This cover bolts a truck gear pump to its take-off and holds both gears' front bearings. From the mounting face and drive axis: the SAE B take-off has a 101.6 mm pilot bore and four bolts on an 89.8 mm square; the idler axis lies 50.8 toward +x; the gear housing meets the cover 87 behind, with M16 studs on a 90.4 square about the midpoint between the gears, and 8 mm dowels at (29.5, 49) and (-29.5, -49) from it. Two 47 x 30 roller bearings stand 3.5 out of that face, carrying 34 kN each, with a 6 mm long sealing ring behind the drive bearing. A 32 x 52 x 8 shaft seal sits 28 to 36 behind the mounting face, held by 72 mm rings from the front. Two M12 check valves sit 22.5 above and below that midpoint; oil passing the sealing ring drains through the one on the suction side. Road salt outside; 3,000 a year.

The cover has to join a square flange, two heavily loaded bearings and a hidden drain, so I cast it in GJL-300 in sand. The mould parts through both gear axes. One core makes the shaft's bore and an 8 mm long drain chamber between the shaft seal and the sealing ring, reaching across to both check valves.

The bearing seats are 46.97, for a light press. They leave 3.8 of iron between them. The drive seat is 32.5 deep for bearing and ring; the idler's is 26.5, as it has no ring.

Behind the 119 square flange the body narrows to an 89 neck, and conical recesses give a spanner room at each bolt. The stud lugs give about 31 of thread, nearly two diameters in iron. The pilot is 101.57 across and 6.35 high. The flange and rear faces carry 4 of stock in the casting, and their outer edges are broken by 0.3.

The model, in CadQuery:

```python
"""Front cover. Z = 0 is the mounting face and Z points to the rear; Y is up. X = 0 is midway between the gears, so the drive axis is at X = -25.4."""

import cadquery as cq
import math

DRAFT = 1.1
LEAN = math.tan(math.radians(DRAFT))
CAST_R = 2.5
STOCK = 4
EDGE = 0.5
SKIN_EDGE = 0.3  # the break where a machined face meets the cast skin
CENTRES = 50.8
DRIVE_X, IDLER_X = -CENTRES / 2, CENTRES / 2
GEARS = [(DRIVE_X, 0), (IDLER_X, 0)]
BEARING_SEAT = 46.97
BEARING_L = 30
BEARING_OUT = 3.5
RING_L = 6
SEAT_DEPTH, CLEAR_D, CLEAR_DEPTH = BEARING_L - BEARING_OUT + RING_L, 38, 36
OUTLINE = [(74.8, 0, 70), (73.3, 15, 22), (62.5, 29, 14), (61.4, 63, 16.5), (27, 58.5, 30), (0, 62, 80)]
STUD_PITCH = 90.4
STUD_D = 16
STUDS = [(a * STUD_PITCH / 2, b * STUD_PITCH / 2) for a, b in ((1, 1), (-1, 1), (-1, -1), (1, -1))]
DOWEL_SLIP = 8.02
DOWEL_DEPTH = 13
DOWEL_X = 29.5
DOWEL_Y = 49
FRONT_DOWELS = [(DOWEL_X, DOWEL_Y), (-DOWEL_X, -DOWEL_Y)]
FLANGE, FLANGE_T, FLANGE_R = 119, 16, 11
BOLT_PITCH, BOLT_D, PILOT_D, PILOT_H = 89.8, 14.25, 101.57, 6.35  # SAE B four-bolt face, with the short pilot of a dump pump
BOLTS = [(DRIVE_X + a * BOLT_PITCH / 2, b * BOLT_PITCH / 2) for a, b in ((1, 1), (-1, 1), (-1, -1), (1, -1))]
NECK_D, BOSS_D, BOSS_Z, LUG_Z, WEB_Z, COVER_L = 89, 58, 46, 56, 67, 87
LUGS = OUTLINE[:4] + [(*OUTLINE[4][:2], 13), (26, 36, 8), (0, 35.5, 50)]
SPANNER_D, SPANNER_Z, NOTCH_W, NOTCH_Z = 43, 37, 20, 40
MOUTH_D = 72
MOUTH_Z = 24
CLIP_D = 75
CLIP_T = 2.5
SPACER_Z = 1
SEAL_D, SEAL_L, SEAL_Z, DRAIN_Z = 52, 8, 28, (39, 47)
SEAL_SEAT = [(SEAL_D + 1.6, MOUTH_Z), (SEAL_D, MOUTH_Z + 2.5), (SEAL_D, SEAL_Z + SEAL_L)]
CHECKS = [(0, 22.5), (0, -22.5)]
CHECK_M = 12
CHECK_PITCH = 1.5
CHECK_DEPTH = 20
CHECK_TAP = 11
CHECK_DRAIN = 5


def rounded(corners, plane="XY", x=0):
    """A closed outline from its corners (x, y, radius)."""
    outline = cq.Workplane(plane, origin=(x, 0, 0))
    points = [cq.Vector(c[0], c[1], 0) for c in corners]
    for i, corner in enumerate(points):
        r = corners[i][2]
        before = (points[i - 1] - corner).normalized()
        after = (points[(i + 1) % len(points)] - corner).normalized()
        half = before.getAngle(after) / 2
        start = corner + before * (r / math.tan(half))
        outline = outline.lineTo(start.x, start.y) if i else outline.moveTo(start.x, start.y)
        if r:
            middle = corner + (before + after).normalized() * (r / math.sin(half) - r)
            end = corner + after * (r / math.tan(half))
            outline = outline.threePointArc((middle.x, middle.y), (end.x, end.y))
    return outline.close()


def doubled(half):
    return half + [(-x, y, r) for x, y, r in half[::-1] if x]


def mirrored(quarter):
    """An outline from the corners of its first quarter."""
    half = doubled(quarter)
    return rounded(half + [(x, -y, r) for x, y, r in half[::-1] if y])


def rod(d, start, end, places=((0, 0),)):
    return cq.Workplane(origin=(0, 0, start)).pushPoints(places).circle(d / 2).extrude(end - start)


def cones(d_start, d_end, start, end, places):
    cone = cq.Solid.makeCone(d_start / 2, d_end / 2, end - start)
    return cq.Workplane(origin=(0, 0, start)).pushPoints(places).eachpoint(lambda loc: cone.moved(loc))


def lead_in(d, z, way, places):
    """Breaks the mouth of a bore that goes from z along way."""
    return cones(d + 2 * (1 + way) * EDGE, d + 2 * (1 - way) * EDGE, z - EDGE, z + EDGE, places)


def slab(outline, front, back, radius=CAST_R):
    """A cast block between two stations. Its ends lean away from the parting and are rounded."""
    lean = (
        cq.Workplane("YZ")
        .polyline([(0, front), (100, front + 100 * LEAN), (100, back - 100 * LEAN), (0, back), (-100, back - 100 * LEAN), (-100, front + 100 * LEAN)])
        .close()
        .extrude(200, both=True)
    )
    block = outline.extrude(back - front).translate((0, 0, front)).intersect(lean)
    if radius:
        # All round both ends, but not the ridge on the parting
        block = block.edges("not |Z").filter(lambda e: abs(e.Center().y) > 1e-3).fillet(radius)
    return block


def front_cover_casting():
    """Parted through both gear axes."""
    half, neck, pilot = FLANGE / 2, NECK_D / 2, PILOT_D / 2 + 2
    flange = slab(mirrored([(half + 0.6, 0, 200), (half - 0.6, half, FLANGE_R)]), -STOCK, FLANGE_T + 0.5, 1.5)
    spigot = slab(cq.Workplane().circle(pilot), -PILOT_H - 3.5, 1, 0)
    drive_neck = rounded(
        [(0, FLANGE_T - 1, 0), (pilot + 0.5, FLANGE_T - 1, 0), (neck, FLANGE_T + 1, 4), (neck, LUG_Z - 2, 4),
         (neck + 2.5, LUG_Z + 1, 0), (neck + 2.5, WEB_Z + 5, 0), (0, WEB_Z + 5, 0)],
        "XZ", DRIVE_X,
    ).revolve(360, (0, 0, 0), (0, 1, 0))
    idler_boss = rounded(
        [(0, BOSS_Z - 0.7, 0), (BOSS_D / 2, BOSS_Z, 3), (BOSS_D / 2 + 1, LUG_Z - 1.5, 3), (BOSS_D / 2 + 5, LUG_Z + 1, 0), (0, LUG_Z + 1, 0)],
        "XZ", IDLER_X,
    ).revolve(360, (0, 0, 0), (0, 1, 0))
    casting = (
        slab(mirrored(OUTLINE), WEB_Z - 1, COVER_L + STOCK)
        .union(slab(mirrored(LUGS), LUG_Z - 1, COVER_L))
        .union(flange.translate((DRIVE_X, 0, 0)))
        .union(spigot.translate((DRIVE_X, 0, 0)))
        .union(drive_neck)
        .union(idler_boss)
    )
    # Room for a spanner behind the flange, and for the stud ends over the neck
    casting = casting.cut(cones(SPANNER_D - 6, SPANNER_D, FLANGE_T + 3, SPANNER_Z, BOLTS))
    for side in (1, -1):
        origin = (-STUD_PITCH / 2, side * (STUD_PITCH - NOTCH_W + 2) / 2, (NOTCH_Z + LUG_Z) / 2)
        notch = (
            cq.Workplane(cq.Plane(origin, (1, 0, 0), (0, side, 0)))
            .placeSketch(cq.Sketch().rect(NOTCH_W, LUG_Z - NOTCH_Z - 1).vertices().fillet(2))
            .extrude(NOTCH_W, taper=-2)
        )
        casting = casting.cut(notch)
    return casting


def front_cover_core():
    """The shaft's bore and the drain chamber behind the shaft seal."""
    chamber = rounded([(4, CHECKS[0][1] + 5, 5), (DRIVE_X - 12, 20, 10), (DRIVE_X - 12, -20, 10), (4, CHECKS[1][1] - 5, 5), (5, 0, 20)])
    return (
        rod(MOUTH_D - 5, -35, MOUTH_Z - 3, GEARS[:1])
        .union(rod(SEAL_D - 5, 0, DRAIN_Z[1], GEARS[:1]))
        .union(rod(CLEAR_D - 5, 0, COVER_L + 30, GEARS[:1]))
        .union(slab(chamber, *DRAIN_Z, 2))
    )


drive, idler = GEARS[:1], GEARS[1:]
cover = front_cover_casting().cut(front_cover_core())

# Machined faces and the pilot
cover = (
    cover.intersect(cq.Workplane(origin=(0, 0, -PILOT_H)).rect(400, 400).extrude(PILOT_H + COVER_L))
    .cut(cq.Workplane(origin=(DRIVE_X, 0, 0)).circle(FLANGE).circle(PILOT_D / 2).extrude(-20))
    .cut(rod(MOUTH_D, -PILOT_H, MOUTH_Z, drive))
)
cover = cover.faces("<Z").edges().chamfer(1)
machined = cover.faces("|Z").filter(lambda f: min(abs(f.Center().z), abs(f.Center().z - COVER_L)) < 1e-3)
cover = cover.newObject([e for f in machined.vals() for e in f.outerWire().Edges()]).chamfer(SKIN_EDGE)

# Seal seat, bearing seats and holes
seal_seat = (
    cq.Workplane("XZ", origin=(DRIVE_X, 0, 0))
    .polyline([(d / 2, z) for d, z in [(0, MOUTH_Z), *SEAL_SEAT, (0, SEAL_Z + SEAL_L)]])
    .close()
    .revolve(360, (0, 0, 0), (0, 1, 0))
)
cover = (
    cover.cut(rod(CLIP_D, SPACER_Z - CLIP_T - 0.15, SPACER_Z, drive))
    .cut(seal_seat)
    .cut(rod(BOLT_D, 0, FLANGE_T + 2, BOLTS))
    .cut(lead_in(BOLT_D, 0, 1, BOLTS))
    .cut(rod(BEARING_SEAT, COVER_L, COVER_L - SEAT_DEPTH, drive))
    .cut(rod(BEARING_SEAT, COVER_L, COVER_L - SEAT_DEPTH + RING_L, idler))
    .cut(lead_in(BEARING_SEAT, COVER_L, -1, GEARS))
    .cut(rod(CLEAR_D, COVER_L, DRAIN_Z[1] - 1, drive))
    .cut(rod(CLEAR_D, COVER_L, COVER_L - CLEAR_DEPTH + RING_L, idler))
    .cut(rod(STUD_D, COVER_L, LUG_Z - 1, STUDS))
    .cut(rod(DOWEL_SLIP, COVER_L, COVER_L - DOWEL_DEPTH, FRONT_DOWELS))
    .cut(rod(CHECK_M, COVER_L, COVER_L - CHECK_TAP, CHECKS))
    .cut(rod(CHECK_M - CHECK_PITCH, COVER_L, COVER_L - CHECK_DEPTH, CHECKS))
    .cut(rod(CHECK_DRAIN, COVER_L, DRAIN_Z[1] - 2, CHECKS))
)

result = cover
```
